A riveting head's mounting plate stands off its carriage on two spacers, one at each side, because a fixed sheet cover runs between them. Forty a year; design one.

Take the carriage's top face as zero height and the middle of its 176 mm length as zero along. The spacer's centre line lies 130 mm from the slide's middle, and the carriage ends at 138 mm. The cover reaches 120 mm out and 9 mm up. Screw heads under the mounting plate hang 4 mm below it and must clear the cover by at least 3 mm.

Four M8 screws pass at ±24 and ±72 mm, and a 10 mm dowel at 0. The 12 kN forming force runs lengthways and is shared by the two dowels. At assembly, the spacers' height must bring the upper and lower tools into one line.

Height follows from the cover: 9 mm of cover, 4 mm of screw head and 4 mm of air make 17 mm. Width follows from the ledge: 16 mm about the 130 mm line runs from 122 to 138 mm, 2 mm clear of the cover and flush with the carriage.

So the piece is bright flat bar of C45, 20 x 16 mm, stood on edge: sawn to the carriage's 176 mm, milled to 17.5 mm high to leave stock for grinding, drilled and reamed. Each pair is ground together to the height that lines up the tools; steel bar allows that, and a shim pack would add soft joints. The faces that meet stay free of paint, so that the ground height holds.

The screws pass in 9 mm holes and clamp the joint. The dowel fits closely and carries the force. The bar takes it from the plate over its upper half and passes it to the carriage over its lower half: 6,000 / (10 x 8.5) = 71 MPa on average, against a yield of some 340 MPa, with 3 mm of wall at each side.

The model, in CadQuery:

```python
"""Z spacer; y = 0 is its own centre line, 130 mm from the slide's middle."""

import cadquery as cq

Z_CARRIAGE_L = 176
Z_SPACER_W, Z_SPACER_H, Z_SPACER_BOLTS_X = 16, 17, (-72, -24, 24, 72)  # ground to suit, so that both tools stand in one line; all faces of this joint stay bare
SCREWS = {4: (0.7, 4.5, 7, 8, 3), 5: (0.8, 5.5, 8.5, 10, 4), 6: (1, 6.6, 10, 11, 5), 8: (1.25, 9, 13, 14, 6), 10: (1.5, 11, 16, 18, 8)}
LEAD_IN = 0.5

result = (
    cq.Workplane("XY")
    .box(Z_CARRIAGE_L, Z_SPACER_W, Z_SPACER_H, centered=(True, True, False))
    .faces(">Z")
    .workplane(origin=(0, 0, Z_SPACER_H))
    .pushPoints([(x, 0) for x in Z_SPACER_BOLTS_X])
    .hole(SCREWS[8][1])
    # A bore with a lead-in.
    .faces("<Z")
    .workplane(origin=(0, 0, 0))
    .cskHole(10, 10 + 2 * LEAD_IN, 90)
)
```
